A toy helicopter's upper rotor is kept level by a weighted bar that teeters on top of a round 3.8 mm rotor head, on a 0.98 x 10 mm steel pin fixed through that head. From the pin's centre, the bar carries a steel weight at each end with its inner face at 46.5 mm (4.4 mm across, 7 mm long, bored 2.65 mm for 3.6 mm, with a 1.1 mm side hole for a 1.0 mm screw 1.7 mm in), and it works a snap-on link through a 2 mm ball, 9.5 mm out at 45° to the bar. It must swing freely by 20° each way and stop there, stay balanced, and hold 4 N of pull from each weight at 3,300 rpm as well as knocks against furniture; plan for 100,000 a year.

Knocks matter more than the steady pull: 4 N on a 1.7 mm bar is only about 2 MPa. I mould it in PA6, which bends and recovers, and thicken the bar to 2.8 mm at the root and 4.2 mm behind the weights.

The middle is an open yoke, 7.6 x 9.6 x 3 mm, round the head. Its window is 5.16 mm long, so its ends touch the 3.8 mm head at 20° of tilt and are the stops; no extra pieces are needed. Pads beside the head leave 0.15 mm a side and keep the bar centred. The pin hole is 1.18 mm, so the bar swings freely on the pin.

Each end has a 2.5 mm spigot for the weight's bore, with a 0.8 mm cross pilot so that the screw locks the weight against its pull.

There are two ball studs, opposite each other. One works the link; the other keeps the bar balanced. Each ball has a 1.1 mm neck to let the link tilt.

CAD program (FreeCAD, mm):

```python
"""Flybar."""

import FreeCAD as App
import Part
from FreeCAD import Vector
import math

SMALL_PILOT_D = 0.8
LEAD_IN = 0.3
MOULDED_PLAY = 0.2
HEAD_D = 3.8
PIN_D = 0.98
PIN_PLAY = MOULDED_PLAY
FLYBAR_LEAD, TEETER = 45, 20
YOKE_L, YOKE_W, YOKE_H, YOKE_WALL, YOKE_PAD = 7.6, 9.6, 3, 1.2, 2.2
BAR_D, BAR_ROOT_D, BAR_ROOT_X, CONE_X, CONE_D, WEIGHT_X = 1.7, 2.8, 13, 39.5, 4.2, 46.5
SPIGOT_D, SPIGOT_L = 2.5, 3.4
WEIGHT_SCREW = 1.7
BALL_R, BALL_D, BALL_NECK_D, BALL_STEM_D, BALL_STEM = 9.5, 2, 1.1, 1.5, 7.7

ORIGIN = Vector(0, 0, 0)
X_AXIS, Y_AXIS, Z_AXIS = Vector(1, 0, 0), Vector(0, 1, 0), Vector(0, 0, 1)


def centred_box(length, width, height):
    """A box centred on the origin."""
    return Part.makeBox(length, width, height, Vector(-length / 2, -width / 2, -height / 2))


def turned(*points):
    """A solid of revolution about x from its half section in the XZ plane."""
    corners = [Vector(x, 0, z) for x, z in points]
    profile = Part.Face(Part.makePolygon(corners + corners[:1]))
    return profile.revolve(ORIGIN, X_AXIS, 360)


def ball_stud(start):
    """A ball on its stem along +x."""
    stem = turned((start, 0), (start, BALL_STEM_D / 2), (BALL_STEM, BALL_STEM_D / 2), (BALL_STEM + 0.4, BALL_NECK_D / 2), (BALL_R, BALL_NECK_D / 2), (BALL_R, 0))
    ball = Part.makeSphere(BALL_D / 2, Vector(BALL_R, 0, 0), X_AXIS)
    return stem.fuse(ball).removeSplitter()


def make_flybar():
    teeter = math.radians(TEETER)
    window = 2 * (HEAD_D / 2 + YOKE_H / 2 * math.sin(teeter)) / math.cos(teeter) + 0.02  # its ends are the teeter stops
    arm = turned((YOKE_L / 2 - 0.5, 0), (YOKE_L / 2 - 0.5, BAR_ROOT_D / 2), (YOKE_L, BAR_ROOT_D / 2), (BAR_ROOT_X, BAR_D / 2), (CONE_X, BAR_D / 2), (WEIGHT_X - 1, CONE_D / 2),
                 (WEIGHT_X, CONE_D / 2), (WEIGHT_X, SPIGOT_D / 2), (WEIGHT_X + SPIGOT_L - LEAD_IN, SPIGOT_D / 2), (WEIGHT_X + SPIGOT_L, SPIGOT_D / 2 - LEAD_IN), (WEIGHT_X + SPIGOT_L, 0))
    stud = ball_stud(YOKE_W / 2)

    yoke = centred_box(YOKE_L, YOKE_W, YOKE_H)
    yoke = yoke.makeFillet(0.5, [e for e in yoke.Edges if e.BoundBox.ZLength > YOKE_H / 2])
    arms = [arm.rotated(ORIGIN, Z_AXIS, a) for a in (0, 180)]
    studs = [stud.rotated(ORIGIN, Z_AXIS, 90 + FLYBAR_LEAD + a) for a in (0, 180)]
    bar = yoke.multiFuse(arms + studs).removeSplitter()

    opening = centred_box(window, YOKE_W - 2 * YOKE_WALL, 2 * YOKE_H)
    opening = opening.cut(centred_box(YOKE_PAD, YOKE_W, 2 * YOKE_H))  # pads that centre it on the head
    opening = opening.fuse(centred_box(window, HEAD_D + 0.3, 2 * YOKE_H)).removeSplitter()
    bar = bar.cut(opening)

    bar = bar.cut(Part.makeCylinder((PIN_D + PIN_PLAY) / 2, YOKE_W, Vector(0, -YOKE_W / 2, 0), Y_AXIS))
    for x in (WEIGHT_X + WEIGHT_SCREW, -WEIGHT_X - WEIGHT_SCREW):
        bar = bar.cut(Part.makeCylinder(SMALL_PILOT_D / 2, 2 * SPIGOT_D, Vector(x, 0, -SPIGOT_D)))
    return bar.removeSplitter()


result = make_flybar()
Part.show(result)
```
